A measuring wheel rides on a conveyor belt and tells a robot how far the belt has moved. The wheel hangs on a swinging arm, and this bracket holds the arm's pivot. We build 100 a year.

Datum: the wheel's axis, seen from outside the conveyor, with x to the right and y up. The bracket lies on the flat outer face of the conveyor's side, which ends at y = -37. A slot for M6 screws runs along that face at y = -72. The screws are M6 x 12, and their slot nuts want about 6 mm of thread.

The pivot is a post of 12 mm with an M6 thread. It stands on the bracket's inner face at x = -32, y = 24, and points inward over the belt. A spring runs from a 5 mm pin at x = 32, y = -27 up to the arm, and pulls with less than 10 N. The pivot must not shift, or the count drifts.

The forces are tiny, so the bracket is shaped by where things are. Everything it holds lies in one plane: screws, pivot and pin. A flat plate does it, laser-cut from S235 without a bend.

Its foot is 152 mm long and reaches from y = -84 to -18, over the slot and up past the conveyor's edge. Three 6.6 mm holes at x = -57, 29 and 65 fasten it. Spread over 122 mm they keep the plate from turning under knocks.

From the foot an upstand 24 mm wide rises to y = 42 and carries the post, with 12 mm of plate to either side of its axis. The pin's hole is drilled to 5 mm, and the grooved pin holds in it by its own grip.

At 6 mm thick the plate leaves an M6 x 12 screw the 6 mm of thread that its nut wants, and gives the post a firm seat. It is zinc-plated.

The model, in CadQuery:

```python
"""Encoder bracket. Its upstand carries the pivot of the encoder's arm."""

import cadquery as cq

CLEAR = {3: 3.4, 4: 4.5, 5: 5.5, 6: 6.6, 8: 9, 10: 11, 12: 13.5}
SIDE_Z = 555
SIDE_SLOTS = (20, 90)
ROLLER_D = 100
ROLLER_Z = 625
BELT_T = 2
BED_TOP = ROLLER_Z + ROLLER_D / 2
CELL_PLATE = 6
WHEEL_D = 80
WHEEL_Z = BED_TOP + BELT_T + WHEEL_D / 2
ENCODER_HANGERS = [(x, SIDE_Z + SIDE_SLOTS[1] - WHEEL_Z) for x in (-57, 29, 65)]
ENCODER_PIVOT, ENCODER_ANCHORS = (-32, 24), [(32, -27), (32, 46)]  # from the wheel's axis; spring and weight press it on the belt with 13 N
ANCHOR_PIN = (5, 35)

plan = [(-72, -84), (80, -84), (80, -18), (-20, -18), (-20, 42), (-44, 42), (-44, -18), (-72, -18)]

result = (
    cq.Workplane("XY")
    .polyline(plan)
    .close()
    .extrude(CELL_PLATE)
    .edges("|Z")
    .fillet(4)
    .faces(">Z")
    .workplane(origin=(0, 0, 0))
    .pushPoints([*ENCODER_HANGERS, ENCODER_PIVOT])
    .hole(CLEAR[6])
    .faces(">Z")
    .workplane(origin=(0, 0, 0))
    .pushPoints(ENCODER_ANCHORS[:1])
    .hole(ANCHOR_PIN[0])
)
```
